This is the outer half of a toy robot's right thigh. X is backward from the hip's axis, Y up from the floor, Z outward from the plane where the halves meet; mm.

- Inner half: bosses 4.8 across, with 1 mm spigots and pilots for 2.3 × 8 screws, at (−20, 141) and (0, 153). The screws go in from outside.
- Hip pin: 5 across at (0, 166), gripped by the inner half; its tip ends at Z 15.65 and presses sideways with 7 N.
- Shin, locked to the thigh: a neck from X −29 to −3, out to Z 12, passes the thigh's floor (Y 118 to 120), with a wider flange above. Its round knee, radius 13 about (1, 108), reaches up through the floor's level.
- A cover hides the screws. It has a 2.4 peg at (−7, 159) and a 2.3 screw at (−9, 135), whose tip reaches Z 14.3.
- 60,000 a year.

The thigh is a hollow ABS shell with 2 mm walls, in two halves that close on their neighbours. The screws' wells seat the heads only 2.4 mm above the parting, so 8 mm screws reach well into the other half. Recesses under the wells take the spigots and line the halves up.

The hip pin is already gripped on the other side. Here a boss only steadies its tip, in a 5.25 mm bore that starts at Z 9. Over more than 6 mm of pin, 7 N is a light load.

Half of the floor's opening is in this shell, and closes round the shin's neck under its flange. The knee's circle would cut the floor to a feather edge, so the floor is opened 17 mm wide there. Outside are a pilot and a peg hole for the cover.

CAD program (CadQuery, mm):

```python
"""Right thigh outer. It is drawn with Z outward and mirrored in the last line, so that outward is -Z in the result."""

import math
import cadquery as cq

WALL = 2.0
DRAFT, BOSS_DRAFT, BORE_DRAFT, SHUT_DRAFT = 1.5, 0.7, 0.6, 3
GAP = 0.1  # round trapped necks and flanges
PLAY = 0.25
PILOT_D = 1.9
CLEAR_D = 2.6
WELL_D = 5.0
BOSS_D = 4.8
WELL_BOSS_D = 7.4
SEAT, SPIGOT = 2.4, 1.0
KNEE_AT = (1, 108)
HIP_Y = 166
PEG_D = 2.4
HIP_PIN_D = 5
THIGH = [(118, -39, 11, 20, 20, 2.9), (124, -38.5, 12, 20.5, 20.5, 2.9), (136, -35, 15, 21, 20.5, 2.9), (149, -29.5, 19, 21, 19.5, 2.9), (163, -22.5, 21, 20, 19, 3),
         (173, -16, 20, 19, 19, 3.2), (178.5, -10, 16, 15, 17, 3), (181, -5, 11, 11, 14, 2.8)]
THIGH_SCREWS = [(-20, 141), (0, 153)]  # under the cover
COVER_SCREW = (-9, 135)
COVER_PEG = (-7, 159)
KNEE_BLOCK = (-31, 2)
KNEE_HALF = 14
KNEE_R = 13
KNEE_RELIEF = 17  # the thigh's floor is open so wide over the knee's boss, and ends in lands of 1


def tan(degrees):
    return math.tan(math.radians(degrees))


def post(at, d, z0, z1, draft):
    """A round post or hole along Z, d across at z0, narrowing toward z1 by the draft."""
    high = z1 - z0
    return cq.Solid.makeCone(d / 2, d / 2 - high * tan(draft), high, cq.Vector(*at, z0), cq.Vector(0, 0, 1))


def prism(x0, x1, y0, y1, high):
    """An oblong block on XY that narrows upward by the shut-off draft."""
    return (
        cq.Workplane("XY")
        .center((x0 + x1) / 2, (y0 + y1) / 2)
        .rect(x1 - x0, y1 - y0)
        .extrude(high, taper=SHUT_DRAFT)
    )


def turned(profile, at):
    """A solid of revolution about Z from (radius, z) points, moved to its place."""
    return cq.Workplane("XZ").polyline(profile).close().revolve(360, (0, 0), (0, 1)).translate((*at, 0))


def even(rows, step):
    """Rows at even steps, on curves that pass through the given ones and never overshoot them."""
    steps = [math.hypot(b[0] - a[0], max(abs(v - u) for u, v in zip(a[1:4], b[1:4]))) for a, b in zip(rows, rows[1:])]
    rates = [[(v - u) / h for u, v in zip(a, b)] for a, b, h in zip(rows, rows[1:], steps)]
    slopes = [rates[0], *([2 * p * q / (p + q) if p * q > 0 else 0 for p, q in zip(a, b)] for a, b in zip(rates, rates[1:])), rates[-1]]
    out, count = [], max(round(sum(steps) / step), 4) + 1
    for i in range(count):
        s, k = i * sum(steps) / (count - 1), 0
        while k < len(steps) - 1 and s > steps[k]:
            s, k = s - steps[k], k + 1
        t, h = s / steps[k], steps[k]
        out.append([(1 + 2 * t) * (1 - t) ** 2 * a + t * (1 - t) ** 2 * h * p + t * t * (3 - 2 * t) * b + t * t * (t - 1) * h * q
                    for a, b, p, q in zip(rows[k], rows[k + 1], slopes[k], slopes[k + 1])])
    return out


def arch(x0, x1, high, n):
    """Thirteen evenly spaced (x, z) of a half section that rises from 1 under the parting. n: 2 an ellipse, 3 full."""
    crest, half = (x0 + x1) / 2, (x1 - x0) / 2
    fine = []
    for k in range(241):
        c = math.cos(k * math.pi / 240)
        s = abs(math.sin(k * math.pi / 240)) ** (2 / n) if 0 < k < 240 else 0
        reach = half - min(tan(DRAFT) * high, half / 2) * s
        fine.append((crest + reach * math.copysign(abs(c) ** (2 / n), c), (high + 1) * s - 1))
    run = [0]
    for a, b in zip(fine, fine[1:]):
        run.append(run[-1] + math.dist(a, b))
    points, i = [fine[0]], 0
    for k in range(1, 12):
        s = run[-1] * k / 12
        while run[i + 1] <= s:
            i += 1
        t = (s - run[i]) / (run[i + 1] - run[i])
        points.append(tuple(a + (b - a) * t for a, b in zip(fine[i], fine[i + 1])))
    return [*points, fine[-1]]


def hood(arc, y, lean):
    """A closed section in a plane across Y that leans: a spline through the arc's points, and its base."""
    points, pace = [cq.Vector(x, y + lean * z, z) for x, z in arc], math.dist(arc[0], arc[1])
    ways = [cq.Vector(-tan(DRAFT), way * lean, way) * pace for way in (1, -1)]
    spline = cq.Edge.makeSpline(points, tangents=ways, parameters=list(range(len(points))), scale=False)
    return cq.Wire.assembleEdges([spline, cq.Edge.makeLine(points[-1], points[0])])


def body(rows, inset=0.0, step=7):
    """The half above XY of a smooth solid lofted along Y. inset gives the same form so much further in.
    Both end faces lean by the draft."""
    rows = even([(y, x0, x1, high, n) for y, x0, x1, high, _, n in rows], step)
    sections = []
    for k, (y, x0, x1, high, n) in enumerate(rows):
        a, b = rows[max(k - 1, 0)], rows[min(k + 1, len(rows) - 1)]
        run = b[0] - a[0]
        slant = [math.atan2(way * (b[i] - a[i]), run) for i, way in ((1, -1), (2, 1), (3, 1))]
        mean = sum(slant) / 3
        along = inset * math.sin(mean) * 0.9
        by = [inset * min((1 - math.sin(mean) * math.sin(t)) / math.cos(t), 1.6) for t in slant]
        lean = tan(DRAFT) * (1 - 2 * k / (len(rows) - 1))
        sections.append(hood(arch(x0 + by[0], x1 - by[1], high - by[2], n), y + along, lean))
    # the loft's own ends stay as they are without an inset
    margin = inset if inset > 0 else -20
    y0, y1, top = rows[0][0] + margin, rows[-1][0] - margin, 40
    keep = (
        cq.Workplane("YZ")
        .polyline([(y0, 0), (y1, 0), (y1 - top * tan(DRAFT), top), (y0 + top * tan(DRAFT), top)])
        .close()
        .extrude(60, both=True)
    )
    return cq.Workplane(obj=cq.Solid.makeLoft(sections)).intersect(keep)


def pillar(at, z0=0.0, d=BOSS_D):
    """A boss under a shell's roof, whose free end is at z0."""
    return post(at, d, z0, 50, -BOSS_DRAFT)


def well(at):
    """The well that a screw's head sinks into."""
    return post(at, WELL_D, SEAT, 50, -BOSS_DRAFT)


def bore(at, d, z0, z1, draft=BORE_DRAFT, lead=0.3):
    """A cored hole, d across behind its lead-in at z0."""
    return turned([(0, z0), (d / 2 + lead, z0), (d / 2, z0 + lead), (d / 2 - (z1 - z0) * tan(draft), z1), (0, z1)], at)


hip = (0, HIP_Y)

# the room inside, less the bosses
room = body(THIGH, WALL)
for at in THIGH_SCREWS:
    room = room.cut(pillar(at, 0, WELL_BOSS_D))
room = room.cut(pillar(COVER_SCREW, 14)).cut(pillar(hip, 9, HIP_PIN_D + 3.6))

thigh = body(THIGH).cut(room)

# the screws' wells, with seats for the other half's spigots
for at in THIGH_SCREWS:
    seat = turned([(0, 0), (BOSS_D / 2 + 0.15, 0), (BOSS_D / 2 - 0.05, SPIGOT), (CLEAR_D / 2, SPIGOT), (CLEAR_D / 2, SEAT + 1), (0, SEAT + 1)], at)
    thigh = thigh.cut(well(at)).cut(seat)

# the outer half steadies the hip pin's tip
thigh = thigh.cut(bore(hip, HIP_PIN_D + PLAY, 9, 16.6))

# the floor's openings: for the shin's neck, and over the knee's boss
back, floor = KNEE_BLOCK[0] + WALL, THIGH[0][0]
neck = prism(back - 3 * GAP, KNEE_AT[0] + GAP, 116 - GAP, floor + 3 + GAP, KNEE_HALF - WALL + GAP)
relief = body(THIGH, WALL + 0.3).translate((0, -3, 0)).intersect(
    prism(KNEE_AT[0] - KNEE_RELIEF / 2, KNEE_AT[0] + KNEE_RELIEF / 2, floor - 0.5, floor + 4.5, 25)
)
thigh = thigh.cut(neck).cut(relief)

# the holes for the cover
thigh = thigh.cut(post(COVER_SCREW, PILOT_D - 0.1, 14, 25, -BORE_DRAFT))
thigh = thigh.cut(post(COVER_PEG, PEG_D + 0.05, 15, 25, -BORE_DRAFT))

# the knee's gap
thigh = thigh.cut(post(KNEE_AT, 2 * KNEE_R + 0.4, 0, 30, -1))

result = thigh.mirror("XY")
```
